Inside a robot's forearm, loose cables arrive from behind, right beside a motor's spinning pulley. Something has to keep them off it. The same spot needs the forearm's earth point: an M4 stud on conducting metal for a ring terminal with 2.5 mm² wire.

It mounts on the motor's plate, 4 mm steel. Seen from the motor's axis, the plate ends 45 mm to the rear, and has two M3 threads 10 mm apart, 40 mm from the axis. A clamp screw's washer can reach 34 mm. Over the plate's face, the pulley is 31 mm across and runs from 16.5 to 25.8 mm; the belt's upper edge is at 24.2. The forearm's cover leaves 40 mm of height, but on one side it slopes down, to about 31 mm at 18 mm from the middle. Cables only lean on the part. One for each arm, 600 a year.

A wall between cables and pulley, with a foot to screw down, is a plain angle. I laser-cut it from 1.5 mm DC01, bend it once and zinc-plate it, so it also conducts for the earth.

The upright stands 49 mm from the motor's axis, just past the end of the plate, and is 28 mm high and 36 mm wide. The pulley is 31 mm across and ends at 25.8 mm, so the wall reaches 2.5 mm past it on each side and 2.2 mm above it, and stays 12 mm under the cover in the middle and about 3 mm at the end where the cover slopes down. A wall 25 mm high would cover the belt, which ends at 24.2 mm, but leave 0.8 mm of the pulley open on top; at 24 mm wide, 3.5 mm would stay open on each side. There a cable could slip past the wall and rub on the pulley.

The foot points back towards the motor and is 13 mm deep, so it stops at 36 mm and clears the clamp washer. Its two 3.4 mm holes are 9 mm from the upright, over the plate's threads. The earth stud sits in the middle of the upright, 15 mm up, on the side away from the pulley, where the wire arrives and a spanner has room. It is a self-clinching stud, pressed into a 4 mm hole.

CAD program (FreeCAD, mm):

```python
"""Forearm cable guard. The origin lies on the plate's face, 49 mm to the rear of the motor's axis; +y points to the rear and +z away from the plate."""

import FreeCAD as App
import Part
from FreeCAD import Vector
import math

DOWN = Vector(0, 0, -1)
NEAR = Vector(0, -1, 0)

BRACKET_T = 1.5
CLEARANCE = {3: 3.4, 4: 4.5, 5: 5.5, 6: 6.6, 8: 9, 10: 11}
GUARD_FOOT, GUARD_H, GUARD_HALF, GUARD_HOLES = 13, 28, 18, [(-5, -9), (5, -9)]  # the forearm's cable guard, wider and higher than the pulley
GUARD_EARTH = Vector(0, BRACKET_T, 15)  # earth points lie on the face under the lug
GUARD_SCREW = 3
EARTH_STUD = (4, 8)


def angle_section(foot, height, half):
    """A bent angle: the foot lies on z = 0 toward -y, and the upright rises behind y = 0."""
    t = BRACKET_T

    def point(y, z):
        return Vector(-half, y, z)

    def bend(radius):
        s = radius * math.sqrt(0.5)
        return point(-t + s, 2 * t - s)

    edges = [
        Part.LineSegment(point(-foot, 0), point(-t, 0)),
        Part.Arc(point(-t, 0), bend(2 * t), point(t, 2 * t)),
        Part.LineSegment(point(t, 2 * t), point(t, height)),
        Part.LineSegment(point(t, height), point(0, height)),
        Part.LineSegment(point(0, height), point(0, 2 * t)),
        Part.Arc(point(0, 2 * t), bend(t), point(-t, t)),
        Part.LineSegment(point(-t, t), point(-foot, t)),
        Part.LineSegment(point(-foot, t), point(-foot, 0)),
    ]
    return Part.Face(Part.Wire([edge.toShape() for edge in edges]))


guard = angle_section(GUARD_FOOT, GUARD_H, GUARD_HALF).extrude(Vector(2 * GUARD_HALF, 0, 0))
for x, y in GUARD_HOLES:
    guard = guard.cut(Part.makeCylinder(CLEARANCE[GUARD_SCREW] / 2, BRACKET_T, Vector(x, y, BRACKET_T), DOWN))
guard = guard.cut(Part.makeCylinder(EARTH_STUD[0] / 2, BRACKET_T, GUARD_EARTH, NEAR))

result = guard
Part.show(result)
```
